Each flank of a robot's torso is 2 mm sheet, too thin to hold a shoulder drive. Design the plate that backs it from inside, two per robot, ten a year. Datum is the shoulder shaft's axis; y is up.

The servo's case, 30 wide and 66 mm high, passes through the plate, centred at y = 16.5. Its ears lie on the inner face, with four M4 screws on 17.8 x 75 mm about the same centre. Outside, a bearing housing has four M4 screws on a 132 mm circle, at top, bottom, front and rear. The top screw goes on into a cross beam inside the torso. A cable grommet with a 21 mm flange sits at y = −36.

The servo stalls at 9.6 N m. The flank's flat is 83 mm to each side at shaft height and narrows to 48 mm at y = 64. No nuts can be held once the torso is closed.

At stall the servo pushes on its ear screws with about 9.6 / 0.075 = 128 N. I choose 4 mm 5052 plate, which gives each M4 thread more than five turns, so screws go in from either side without nuts.

The outline joins a diamond and an upright bar 44 mm wide. The diamond reaches all four housing screws and follows the flank as it narrows upward. The bar broadens the diamond's pointed ends near the top and bottom screws. Beside the servo's window, which is 30.6 x 66.6 mm, the diamond alone leaves at least 9 mm of metal.

Seven of the eight screw holes are tapped. The top one is a 4.5 mm clearance hole, because its screw has to reach the beam. A 22 mm hole clears the grommet's flange.

Everything is symmetrical about the vertical, so one laser-cut plate fits the left and right flanks.

The model, in CadQuery:

```python
"""Shoulder mount."""

import math
import cadquery as cq

M4 = 4
CLEAR = {M4: 4.5}
CABLE_HOLE = 16
LARGE = dict(length=66, width=30, pitch=75, across=17.8, nose=16.5)
SERVO_PLAY = 0.3
MOUNT_T = 4
HOUSING_PCD = 132
SHOULDER_CABLE_AT = (0, -36)


def polar(r, angle):
    return r * math.cos(math.radians(angle)), r * math.sin(math.radians(angle))


def circle_of(pcd, count=4, start=45):
    return [polar(pcd / 2, start + 360 * k / count) for k in range(count)]


def grid_of(dx, dy, at=(0, 0)):
    return [(at[0] + x * dx / 2, at[1] + y * dy / 2) for x in (-1, 1) for y in (-1, 1)]


def servo_middle(servo):
    return servo["nose"] - servo["length"] / 2


def ear_holes(servo):
    return grid_of(servo["pitch"], servo["across"], (servo_middle(servo), 0))


HOUSING_BOLTS = circle_of(HOUSING_PCD, 4, 90)  # the first one goes on into the shoulder beam

SHOULDER_EARS = [(y, -x) for x, y in ear_holes(LARGE)]

reach = HOUSING_PCD / 2
mount = (
    cq.Workplane("XY")
    .polyline([(x * reach, y * reach) for x, y in ((1.15, 0), (0, 1.2), (-1.15, 0), (0, -1.15))])
    .close()
    .extrude(-MOUNT_T)
    .union(cq.Workplane("XY").rect(LARGE["width"] + 14, 2 * reach - 4).extrude(-MOUNT_T))
    .edges("|Z")
    .fillet(4)
)

mount = (
    mount.faces(">Z")
    .workplane(origin=(0, 0, 0))
    .pushPoints([(0, -servo_middle(LARGE))])
    .rect(LARGE["width"] + 2 * SERVO_PLAY, LARGE["length"] + 2 * SERVO_PLAY)
    .cutThruAll()
    .pushPoints([SHOULDER_CABLE_AT])
    .hole(CABLE_HOLE + 6)  # clears the side panel's grommet
    .pushPoints(SHOULDER_EARS)
    .hole(M4)
    .pushPoints(HOUSING_BOLTS[:1])
    .hole(CLEAR[M4])
    .pushPoints(HOUSING_BOLTS[1:])
    .hole(M4)
)

result = mount
```
